Each end of a delivery robot has a soft rubber bumper with a switch ribbon inside. This part holds both against the plastic cover. x and y are from the body's middle, heights from the floor.

- Cover outline: end face at y = 386, sides at x = ±243 up to y = 269 and leaning in by 1.2 degrees from there, 45 degree facets between (177, 386) and (242, 321), corners rounded 38 mm.
- Holes in the covers at height 40: 3.4 mm at x = 0 and ±100; slots on the sides at y = 258; 5 mm at x = 25 for the ribbon's lead.
- Bumper: hollow from height 31 to 53; 5 mm between cover and rubber skin, but only 1.5 mm along the sides; both legs end at y = 192, and one is thinner and lower up to y = 216.
- Ribbon: 6 x 1.6 mm, at height 40, round the end and the facets to y = 326 on both sides, with at least 1.5 mm ahead of it for the rib that presses it.
- It must back the ribbon firmly at 50 N.
- No fixings visible outside. Wet-mopped floors. 3,000 a year.

The ribbon needs a hard, smooth backing round the corners, in little depth. A strip of 1.5 mm DC01 does that and just fits the legs. With the ribbon's 1.6 mm it leaves 1.9 mm of the 5 mm for the pressing rib.

The strip is laser-cut flat with its holes and then rolled at four places by 45 degrees, to the cover's own 38 mm radius, so it lies against the cover's end and facets and the cover supports it there. Its legs are straight and stand up to 0.8 mm off the cover's leaning sides, but where the ribbon ends the gap is only 0.2 mm. Zinc plating protects it from mop water.

It is 13.8 mm high, well within the bumper's hollow and with room for the 6 mm ribbon. The legs run to y = 220, 38 mm beyond the side fixings, and stay hidden inside the bumper's legs.

Five 3 mm holes take self-clinching studs, so the nuts sit inside the covers and nothing shows. A 4 mm hole at x = 25 lets the ribbon's lead through.

The part in CadQuery (millimetres):

```python
"""Bumper carrier."""

from math import sqrt
import cadquery as cq

BODY_X, BODY_Y, BODY_DIAGONAL, BODY_R = 243, 386, 563, 38  # a corner's facet lies on x + y = diagonal
CARRIER_T, CARRIER_Z, CARRIER_H, CARRIER_END = 1.5, 33, 14, 220
STUDS_X, STUD_Y, STUD_Z = (-100, 0, 100), 258, CARRIER_Z + CARRIER_H / 2
EDGE_LEAD_X = 25
EDGE_Z = STUD_Z
STUD_D = 3


def end_body(inset, start, z, height):
    """The body's outline from y = start to the end, drawn up from z."""
    x, y, diagonal = BODY_X - inset, BODY_Y - inset, BODY_DIAGONAL - inset * sqrt(2)
    corners = [(x, diagonal - x), (diagonal - y, y), (y - diagonal, y), (-x, diagonal - x)]
    return (
        cq.Workplane("XY", origin=(0, 0, z))
        .polyline([(x, start), *corners, (-x, start)])
        .close()
        .extrude(height)
        .edges("|Z and (not <Y)")
        .fillet(BODY_R - inset)
    )


def end_strip(outer, inner, start, z, height):
    """A strip that follows the end's outline between two insets."""
    return end_body(outer, start, z, height).cut(end_body(inner, start - 1, z - 1, height + 2))


def make_bumper_carrier():
    front = cq.Workplane("XZ", origin=(0, BODY_Y + 2 * CARRIER_T, 0))
    front_studs = front.pushPoints([(x, STUD_Z) for x in STUDS_X]).circle(STUD_D / 2).extrude(4 * CARRIER_T)
    edge_lead = front.center(EDGE_LEAD_X, EDGE_Z).circle(4 / 2).extrude(4 * CARRIER_T)
    side_studs = (
        cq.Workplane("YZ")
        .center(STUD_Y, STUD_Z)
        .circle(STUD_D / 2)
        .extrude(BODY_X + 2 * CARRIER_T, both=True)
    )
    return (
        end_strip(-CARRIER_T, 0, CARRIER_END, CARRIER_Z + 0.1, CARRIER_H - 0.2)
        .cut(front_studs)
        .cut(side_studs)
        .cut(edge_lead)
    )


result = make_bumper_carrier()
```
